This frame carries both drives and the electronics of a two-wheeled cat toy. Datum: wheel axis, x tailward, y up; z = 0 midway. Left drive listed; right the same, turned 180° about y. In mm.

- Motor: can 10 across, 8 over flats, 15 long, front at z 5.4, with a 4 x 1 boss; centre (-5.6, -10).
- Steel gear pins 0.8 x 6, from z 5.9 at (-6.37, -4.52) and z 7.75 at (-6.73, 1.45). Their gears start at z 7.3 and 9.1.
- Axle: 3 across, from z 6.6.
- Centre distances: ±0.05.
- Gear cover: seated at z 6.8; 1.7 x 6 screws at (-6.9, 10.1) and (8.7, -3), through ears from z 10.2 to 12.4, recessed to z 11.2 to slip over bosses 3.6 across.
- Board: z 1.7 to 2.5, lower edge y -4.6, notch 2 wide at x 9. Its cell reaches z -4.8.
- Two 0.6 wires cross at (-13.6, -5).
- Ballast: beside the motors to y -6.6, below from y -15.4.
- Stall: 17 mN m per wheel.
- 60,000 a year.

Centre distances of ±0.05 mm are easiest to hold if one piece seats motor, pins and axle together, and both trains share one injection moulding. Acetal also serves as the axles' bearing.

Two plates, up to 1.4 mm thick, rise from a block round the motors. The bay between them is 10.8 mm wide at its foot, takes board and cell, and is formed by a slide.

Each motor pocket is 0.09 mm tight on the front of the can and wider behind, so the motor pushes in easily; its boss sets the centre. Pin bores are 0.79 mm, a light press at mid-size, and 1.2 mm deep or more; they are moulded to ±0.035 mm, so some pins sit loose, and cover and body keep them in. The axle bore is 3.06 mm. Bosses round the pins end 0.15 mm under the gears, and taller ones take the cover's screws. The one at (-6.9, 10.1) stands just off the plate's edge: its round foot alone would meet the plate over a neck only 1.4 mm wide, which a driving torque of some 50 mN m would bend at about 120 MPa, while acetal yields near 65 MPa. A web 5 mm wide and as thick as the plate therefore joins the two, and lowers the stress to about 9 MPa.

Four staggered ribs pinch the board's lower edge by 0.04 mm from each side, 0.08 mm in all, and a key in its notch sets it lengthwise. A trough at the front leads the two wires past the ballast.

CAD program (CadQuery, mm):

```python
"""Gear frame."""

import math
import cadquery as cq

DRAFT, LEAST_DRAFT = 1, 0.6


def polar(r, angle, about=(0, 0)):
    return about[0] + r * math.cos(math.radians(angle)), about[1] + r * math.sin(math.radians(angle))


PILOT_D = 1.35
BOSS_D = 3.6
MOTOR_D = 10
MOTOR_FLATS = 8
MOTOR_BOSS_D = 4
MODULE = 0.3
CLOSER = 0.02
PINION_TEETH, WHEEL_TEETH = 9, (28, 31, 37)
CENTRES = [MODULE * (PINION_TEETH + n) / 2 - CLOSER for n in WHEEL_TEETH]
MOTOR_AT = (-5.6, -10)
FIRST_AT = polar(CENTRES[0], 98, MOTOR_AT)
REACH = math.hypot(*FIRST_AT)
SECOND_AT = polar(CENTRES[2], math.degrees(math.atan2(FIRST_AT[1], FIRST_AT[0]) - math.acos((REACH ** 2 + CENTRES[2] ** 2 - CENTRES[1] ** 2) / (2 * REACH * CENTRES[2]))))
STAGE_Z = ((7.3, 8.5), (9.1, 10.4), (11, 12.5))  # faces of the three wheels, which stay 0.3 apart when they float toward each other
GEAR_FLOAT = 0.15
PIN_D = 0.8
PIN_Z = (5.9, 7.75)
PIN_PRESS = 0.01
RUN_PLAY = 0.06
SLIP_PLAY = 0.1
LEAD_IN = 0.3
CAN_PRESS = 0.09
BAY_Z, PLATE_Z = 5.4, 6.8
BASE_TOP, BASE_WALL, BASE_CORNER_X = -4.9, 1.2, 12
CASE_WALL = 1
CASE_CIRCLES = (((0, 0), 6.25), (SECOND_AT, 5.3), (FIRST_AT, 4.9), (MOTOR_AT, 2.3), ((2.4, -5.6), 1))
COVER_SCREWS = ((-6.9, 10.1), (8.7, -3))
WEB_SIZE = (5, 4)  # width, and length from the first screw's axis into the plate
EAR_Z = (10.2, 11.2, 12.4)
INNER_BOSS_Z = 8.7
SLOT_RIBS, SLOT_RIB_WIDTH, SLOT_TOP, SLOT_PINCH = ((-9, 1), (-3, -1), (3, -1), (9, 1)), 3, -3.3, 0.04  # x, and the side of the main board that each rib presses on
KEY_X, KEY_WIDTH, KEY_TOP = 9, 1.7, -3.7  # enters a notch in the main board's lower edge
TROUGH_X, TROUGH_Y, TROUGH_HALF = (-15.3, -14.4), (-6.25, -5.4), 4.5  # outside and inside of the way for the left motor's lead
AXLE_D = 3
AXLE_Z = (6.6, 19.5)
BOARD_T = 0.8
BOARD_Z = 1.7
BOARD_BOTTOM = -4.6


def tan(angle):
    return math.tan(math.radians(angle))


def turn(profile, at=(0, 0)):
    """Revolves a (radius, z) outline about the line along z through at."""
    return cq.Workplane("XZ", origin=(*at, 0)).polyline(profile).close().revolve(360, (0, 0, 0), (0, 1, 0))


def peg(at, d, root, tip, draft=0.0):
    """A round boss or hole of diameter d at its tip, which widens toward its root."""
    return turn([(0, root), (d / 2 + abs(tip - root) * tan(draft), root), (d / 2, tip), (0, tip)], at)


def bore(at, d, mouth, floor, lead=LEAD_IN, draft=0.0):
    """A hole with a lead-in at its mouth; with draft, d is its mean diameter."""
    lean = abs(floor - mouth) / 2 * tan(draft)
    step = math.copysign(lead, floor - mouth)
    return turn([(0, mouth), (d / 2 + lean + lead * tan(30), mouth), (d / 2 + lean, mouth + step), (d / 2 - lean, floor), (0, floor)], at)


def wrap(circles, more):
    """The outline of a band drawn round circles, anticlockwise, each larger by more."""
    ways = [math.degrees(math.atan2(b[1] - a[1], b[0] - a[0]) - math.acos((r - s) / math.dist(a, b))) for (a, r), (b, s) in zip(circles, circles[1:] + circles[:1])]
    outline = cq.Sketch()
    for k, (centre, r) in enumerate(circles):
        following, s = circles[(k + 1) % len(circles)]
        outline = outline.arc(centre, r + more, ways[k - 1], (ways[k] - ways[k - 1]) % 360)
        outline = outline.segment(polar(r + more, ways[k], centre), polar(s + more, ways[k], following))
    return outline.assemble()


def can_section(more):
    """The flattened can of an M20 motor."""
    return cq.Sketch().circle(MOTOR_D / 2 + more).rect(2 * MOTOR_D, MOTOR_FLATS + 2 * more, mode="i").clean()


def bay():
    """The room between the frame's plates, for the main board and the cell."""
    height = 40
    lean = height * tan(LEAST_DRAFT)
    return (
        cq.Workplane("YZ", origin=(-14, 0, 0))
        .polyline([(BASE_TOP, -BAY_Z), (BASE_TOP + height, -BAY_Z - lean), (BASE_TOP + height, BAY_Z + lean), (BASE_TOP, BAY_Z)])
        .close()
        .extrude(28)
    )


def base_section():
    """The block round both motors."""
    x, y = -MOTOR_AT[0], MOTOR_AT[1]
    round_ends = (((-x, y), MOTOR_D / 2 + BASE_WALL), ((x, y), MOTOR_D / 2 + BASE_WALL), ((BASE_CORNER_X, BASE_TOP), 0.8), ((-BASE_CORNER_X, BASE_TOP), 0.8))
    bottom, top = y - MOTOR_FLATS / 2 - BASE_WALL, BASE_TOP + 0.2
    return wrap(round_ends, 0).push([(0, (bottom + top) / 2)]).rect(40, top - bottom, mode="i").reset()


def motor_pocket():
    """The can is gripped at its front, and located by its bearing boss."""
    sections = [
        can_section(more).moved(cq.Location((*MOTOR_AT, z)))
        for more, z in ((-CAN_PRESS / 2, BAY_Z), (-CAN_PRESS / 2, BAY_Z - 2.5), (0.04, BAY_Z - 3), (0.13, 0.5 - PLATE_Z), (0.3, -PLATE_Z))
    ]
    can = cq.Workplane("XY").placeSketch(*sections).loft(ruled=True)
    return can.union(peg(MOTOR_AT, MOTOR_BOSS_D + RUN_PLAY, BAY_Z, PLATE_Z))


def half_turn(body):
    return body.rotate((0, 0, 0), (0, 1, 0), 180)


side = cq.Workplane("XY").placeSketch(base_section()).extrude(PLATE_Z, taper=LEAST_DRAFT)
side = side.union(cq.Workplane("XY", origin=(0, 0, BAY_Z)).placeSketch(wrap(CASE_CIRCLES, CASE_WALL)).extrude(PLATE_Z - BAY_Z))
# a web joins the first screw's boss to the plate, which its foot barely reaches
web_x, web_y = COVER_SCREWS[0]
side = side.union(cq.Workplane("XY", origin=(web_x, web_y - WEB_SIZE[1], BAY_Z)).box(*WEB_SIZE, PLATE_Z - BAY_Z, centered=(True, False, False)))
for at in COVER_SCREWS:
    side = (
        side.union(peg(at, BOSS_D + 1.4, BAY_Z, PLATE_Z))
        .union(peg(at, BOSS_D, PLATE_Z, EAR_Z[1], LEAST_DRAFT))
        .cut(bore(at, PILOT_D, EAR_Z[1], BAY_Z, 0.5, LEAST_DRAFT))
    )
side = side.union(peg((0, 0), AXLE_D + 2.2, PLATE_Z, INNER_BOSS_Z, DRAFT))
side = side.cut(bore((0, 0), AXLE_D + RUN_PLAY, INNER_BOSS_Z, AXLE_Z[0] - 2 * GEAR_FLOAT))
for at, (low, _), floor in zip((FIRST_AT, SECOND_AT), STAGE_Z, PIN_Z):
    side = side.union(peg(at, 2.4, PLATE_Z, low - GEAR_FLOAT, DRAFT))
    side = side.cut(bore(at, PIN_D - PIN_PRESS, low - GEAR_FLOAT, floor, 0.15))

pocket = motor_pocket()
frame = side.union(half_turn(side)).cut(pocket).cut(half_turn(pocket)).cut(bay())

# staggered ribs pinch the main board's lower edge, which stops on their feet, and a key sets it lengthwise
root, seat = BASE_TOP - 0.1, BOARD_BOTTOM - SLIP_PLAY
for x, way in SLOT_RIBS:
    face = BOARD_Z + BOARD_T / 2 + way * (BOARD_T / 2 - SLOT_PINCH)
    profile = ((root, -BOARD_T), (seat, -BOARD_T), (seat, 0), (SLOT_TOP - 0.5, 0), (SLOT_TOP, LEAD_IN), (SLOT_TOP, 1.1), (root, 1.2))
    rib = (
        cq.Workplane("YZ", origin=(x - SLOT_RIB_WIDTH / 2, 0, 0))
        .polyline([(y, face + way * z) for y, z in profile])
        .close()
        .extrude(SLOT_RIB_WIDTH)
    )
    frame = frame.union(rib)
key = (
    cq.Workplane("XY", origin=(KEY_X, root, BOARD_Z - 0.5))
    .box(KEY_WIDTH, KEY_TOP - root, BOARD_T + 1, centered=(True, False, False))
    .edges("|Z and >Y")
    .chamfer(LEAD_IN)
)
frame = frame.union(key)


def trough_outline(inset):
    (outer, inner), (bottom, floor) = TROUGH_X, TROUGH_Y
    return [
        (outer + inset, BASE_TOP - inset),
        (outer + inset, bottom + inset),
        (-BASE_CORNER_X - inset, bottom + inset),
        (-BASE_CORNER_X - inset, floor - inset),
        (inner - inset, floor - inset),
        (inner - inset, BASE_TOP - inset),
    ]


# a trough takes the left motor's lead past the keel weight; the main board's edge shuts it
upper_trough = cq.Workplane("XY").polyline(trough_outline(0)).close().extrude(TROUGH_HALF, taper=LEAST_DRAFT)
lower_trough = (
    cq.Workplane("XY")
    .polyline(trough_outline(0))
    .close()
    .workplane(offset=-TROUGH_HALF)
    .polyline(trough_outline(TROUGH_HALF * tan(LEAST_DRAFT)))
    .close()
    .loft(ruled=True)
)
frame = frame.union(upper_trough).union(lower_trough)

result = frame
```
